The smallest motors of a welding robot have too little room at the rear for both their tie screws and the encoder's seal, and this piece is to give the seal a sound face. The motor's rear is an octagon 46 mm across flats. Four tie-screw recesses of 5 mm diameter open there on a 41.5 mm circle. On top come a 40 mm encoder board, an O-ring reaching from 40 to 44 mm diameter, and a cap held by two M2.5 screws on a 33 mm circle. The shaft's magnet and the sensor need a 26 mm opening in the middle. The board may stand up to 2 mm off the motor. Three motors in each robot make 1,500 pieces a year.

The recesses reach from 18.25 to 23.25 mm off the axis, right under the O-ring at 20 to 22 mm. Without a cover, the ring would lie across four open holes.

A flat disc solves that. It is cut by laser from 5052 sheet, 1.52 mm thick, and the sheet's own surface serves as the sealing face, so nothing is machined. At 46 mm diameter it fills the octagon's flats and supports the whole ring.

The middle is open by 26 mm for magnet and sensor. Two holes of 2.9 mm let the cap's screws through, so the plate needs no fastening of its own. Liquid gasket seals it to the motor, since the recesses still lie underneath. The disc ends 23 mm off the axis, so each recess shows past its edge by 0.25 mm. The gasket must fill these four slits, and also cover the land between the recesses and the middle opening.

The model, in CadQuery:

```python
"""Motor end plate. It covers the tie screws of a small motor, and gives the encoder's O-ring an unbroken face."""

import cadquery as cq

FLATS = 46
END_PLATE = 1.52
CLEARANCE = 2.9
BOARD_SCREWS = 33
SENSOR_ROOM = 26

BOARD_HOLES = [(0, BOARD_SCREWS / 2), (0, -BOARD_SCREWS / 2)]

result = (
    cq.Workplane("XY")
    .circle(FLATS / 2)
    .circle(SENSOR_ROOM / 2)
    .pushPoints(BOARD_HOLES)
    .circle(CLEARANCE / 2)
    .extrude(END_PLATE)
)
```
